The upper end of a stepper's damper is bolted under the pedal arm. This part joins the two.

Take the flat steel plate under the arm as datum; it is 40 mm long and 46 mm wide, and the part is welded to it.

- The damper's eye is 26 mm in diameter and 20 mm long. It turns a few degrees and must not touch anything.
- An M8 bolt passes through the eye, parallel to the plate, inside a spacer tube 24.6 mm long that is to be clamped.
- Keep the bolt as near the plate as the eye allows.
- The damper pushes with 1,950 N at about 20 degrees to the plate, mostly along the arm. No yielding at 1.5 times that.
- 100,000 a year, indoors.

A U of 2.5 mm S235 strip does this in one pressed piece, with a flat back to weld. Two loose ears would need jigging to keep their holes in line.

The legs stand 25 mm apart, so the eye's spacer drops in freely and the bolt draws the last 0.4 mm shut. The hole's centre is 16.5 mm from the plate, which leaves 1 mm between the 26 mm eye and the inside of the back.

Each leg takes about 900 N along the arm, 14 mm above the inside of the back: 12.6 N m. The legs are 22 mm wide in that direction, giving 202 mm³ and 62 MPa, so 1.5 times the load is no trouble. Their ends are round about the 8.4 mm hole. The bends have a 2.5 mm inside radius, equal to the thickness, so the strip doesn't crack. It is powder coated after welding.

The model, in CadQuery:

```python
"""Arm clevis, drawn upside down: its back lies on the plate at z = 0, and its legs stand up."""

import cadquery as cq

M8_CLEAR = 8.4
FORK_T = 2.5
FORK_R = 2.5
FORK_GAP = 25
CLEVIS_W = 22
CLEVIS_REACH = 16.5
width = CLEVIS_W
reach = CLEVIS_REACH

gap = (
    cq.Workplane("XY", origin=(0, 0, FORK_T))
    .box(width, FORK_GAP, reach + width, centered=(True, True, False))
    .edges("|X and <Z")
    .fillet(FORK_R)
)

profile = (
    cq.Workplane("XZ")
    .moveTo(-width / 2, 0)
    .lineTo(width / 2, 0)
    .lineTo(width / 2, reach)
    .threePointArc((0, reach + width / 2), (-width / 2, reach))
    .close()
    .moveTo(0, reach)
    .circle(M8_CLEAR / 2)
    .extrude(FORK_GAP, both=True)
)

bracket = (
    cq.Workplane("XY")
    .box(width, FORK_GAP + 2 * FORK_T, reach + width, centered=(True, True, False))
    .edges("|X and <Z")
    .fillet(FORK_R + FORK_T)
    .cut(gap)
    .intersect(profile)
)

result = bracket
```
